In a small walking robot, one bracket shape links each shoulder, hip and ankle servo to the next link; 4,000 are needed a year. Take the servo's axis as datum. The bracket is driven by a horn and carried by an idler, both 24 mm across, with outer faces 59 mm apart. Each has a 13 mm boss and eight M2 threads on a 19 mm circle. The servo with its plug sweeps a radius of 20.5 mm inside. At 26 mm from the axis the bracket meets either a second one, back to back and turned by 90°, or a hub with a 13 mm spigot. Four M2 screws on a 19 mm circle join them. Between two brackets, 2 mm dowels at 8.8 mm radius set the right angle, and a 2 mm nut plate lies inside. The servo stalls at 2.5 N m. Limbs come off for repair with horn and idler in place, and leads must be tied to the bracket.

At 4,000 a year of a plain U, 2 mm 5052-H32, laser-cut and folded, needs no press tool. The legs are 28 mm wide and 59 mm apart inside.

Each leg ends in an open fork, 13.3 mm wide, that slides over the 13 mm boss, so a limb comes off without dismantling the servo. Three M2 screws round the fork hold 3 × 1,100 N × 0.15 × 9.5 mm = 4.7 N m against a stall of 2.5. Two more holes serve joints that are hard to reach later.

The web's inner face lies 24 mm from the axis, and the nut plate's at 22, which leaves 1.5 mm beside the sweep. A lip along each edge, 7 mm deep, stiffens the web. Round reliefs keep the four bends apart at the corners.

The dowel holes are reamed to 2.03 mm after folding, in a jig that locates on the legs, so they square the legs and not just the web. A 3 mm slot up each leg takes a cable tie.

CAD program (FreeCAD, mm):

```python
"""Joint bracket. U-bracket of shoulder, hip and ankle, with a stiffening lip along each edge of its web."""

from math import cos, radians, sin

import FreeCAD as App
import Part
from FreeCAD import Vector

X, Y, Z = Vector(1, 0, 0), Vector(0, 1, 0), Vector(0, 0, 1)
M2_CLEAR = 2.4
M2_CLOSE = 2.2
HORN_FACE = 29.5
HORN_CIRCLE = 19
BOSS_HOLE = 13.3
FORK_W, FORK_REACH, FORK_TIP = 28, 26, 4.5  # width; axis to the back of the web; axis to the tips
FORK_T, LIP = 2, 7  # the sheet, which is also its inside bend radius, and the lip's depth: 155 MPa at the bend reliefs when a servo stalls, against 193 at yield
DOWEL_SLIP = 2.03
DOWEL_R = 8.8


def holes(d, places, t):
    return [Part.makeCylinder(d / 2, t, Vector(x, y, 0)) for x, y in places]


def on_horn(*angles):
    return [(HORN_CIRCLE / 2 * cos(radians(a)), HORN_CIRCLE / 2 * sin(radians(a))) for a in angles]


FORK_SCREWS = on_horn(0, 90, 180)
WEB_SCREWS = on_horn(45, 135, 225, 315)
EXTRA_SCREWS = on_horn(45, 135)
DOWELS = [(0, DOWEL_R), (0, -DOWEL_R)]
WEB_DOWELS = DOWELS + [(y, x) for x, y in DOWELS]  # one pair for each of the two brackets in a cross


def bend(centre, start, end, length, t):
    """The bend between two walls, which lie toward start and end from its centre line."""
    axis = start.cross(end)
    inner, outer, half = centre + start * t, centre + start * (2 * t), axis * (length / 2)
    corners = [inner - half, outer - half, outer + half, inner + half, inner - half]
    return Part.Face(Part.makePolygon(corners)).revolve(centre, axis, 90)


def arched(corners, top, t):
    """A plate through corners (x, y), closed by an arc from the last to the first through top."""
    points = [Vector(x, y, 0) for x, y in corners]
    arc = Part.Arc(points[-1], Vector(*top, 0), points[0]).toShape()
    return Part.Face(Part.Wire(Part.makePolygon(points).Edges + [arc])).extrude(Z * t)


def forked(root, t):
    """A leg that ends in a fork: it slides over the horn's boss and takes three screws."""
    w, r = FORK_W / 2, BOSS_HOLE / 2
    half = [(r, 0), (r, -FORK_TIP), (w, -FORK_TIP), (w, root)]
    leg = arched(half + [(-x, y) for x, y in reversed(half)], (0, r), t)

    def upright(test):
        centres = [(e, e.CenterOfMass) for e in leg.Edges]
        return [e for e, c in centres if abs(c.z - t / 2) < 0.01 and test(abs(c.x), c.y)]

    leg = leg.makeFillet(3, upright(lambda x, y: x > w - 0.1 and y < -1))
    leg = leg.makeFillet(1, upright(lambda x, y: y > root - 0.1 or (x < r + 0.1 and y < -1)))
    return leg.cut(holes(M2_CLOSE, FORK_SCREWS, t))


def across(shape, y):
    """Stands a flat shape upright at y, seen from the front; its thickness goes toward the front."""
    return shape.transformed(App.Placement(Vector(0, y, 0), App.Rotation(X, 90)).toMatrix())


t = FORK_T
flat_x, flat_z, root, relief, slot = FORK_W / 2 - 2 * t, HORN_FACE - t, FORK_REACH - 2 * t, 1.2, 3

web = Part.makeBox(2 * flat_x, 2 * flat_z, t, Vector(-flat_x, -flat_z, 0))
web = web.cut(
    holes(2 * relief, [(x, y) for x in (-flat_x, flat_x) for y in (-flat_z, flat_z)], t)
    + holes(BOSS_HOLE, [(0, 0)], t)
    + holes(M2_CLEAR, WEB_SCREWS, t)
    + holes(DOWEL_SLIP, WEB_DOWELS, t)
)
web = across(web, FORK_REACH)

leg = forked(root, t).cut(holes(M2_CLOSE, EXTRA_SCREWS, t))
parts = [leg.translated(Z * HORN_FACE), leg.translated(Z * (-HORN_FACE - t))]

lip = Part.makeBox(t, LIP - 2 * t, 2 * HORN_FACE - 1, Vector(0, FORK_REACH - LIP, 0.5 - HORN_FACE))
lip = lip.makeFillet(1, [e for e in lip.Edges if abs(e.CenterOfMass.x - t / 2) < 0.01])
parts += [lip.translated(X * (FORK_W / 2 - t)), lip.translated(X * (-FORK_W / 2))]

for s in (1, -1):
    parts.append(bend(Vector(0, root, s * flat_z), Y, Z * s, 2 * (flat_x - relief), t))
    parts.append(bend(Vector(s * flat_x, root, 0), Y, X * s, 2 * (flat_z - relief), t))
bracket = web.multiFuse(parts).removeSplitter()

# A slot for a cable tie runs up each leg and round its bend.
low, high = root - 8, root + 8
tie = arched(
    [(slot / 2, low + slot / 2), (slot / 2, high), (-slot / 2, high), (-slot / 2, low + slot / 2)],
    (0, low),
    2 * t,
)
bracket = bracket.cut([tie.translated(Z * flat_z), tie.translated(Z * (-flat_z - 2 * t))])
bracket = bracket.cut([across(h, FORK_REACH) for h in holes(slot, [(0, flat_z), (0, -flat_z)], t)])

result = bracket.removeSplitter()
Part.show(result)
```
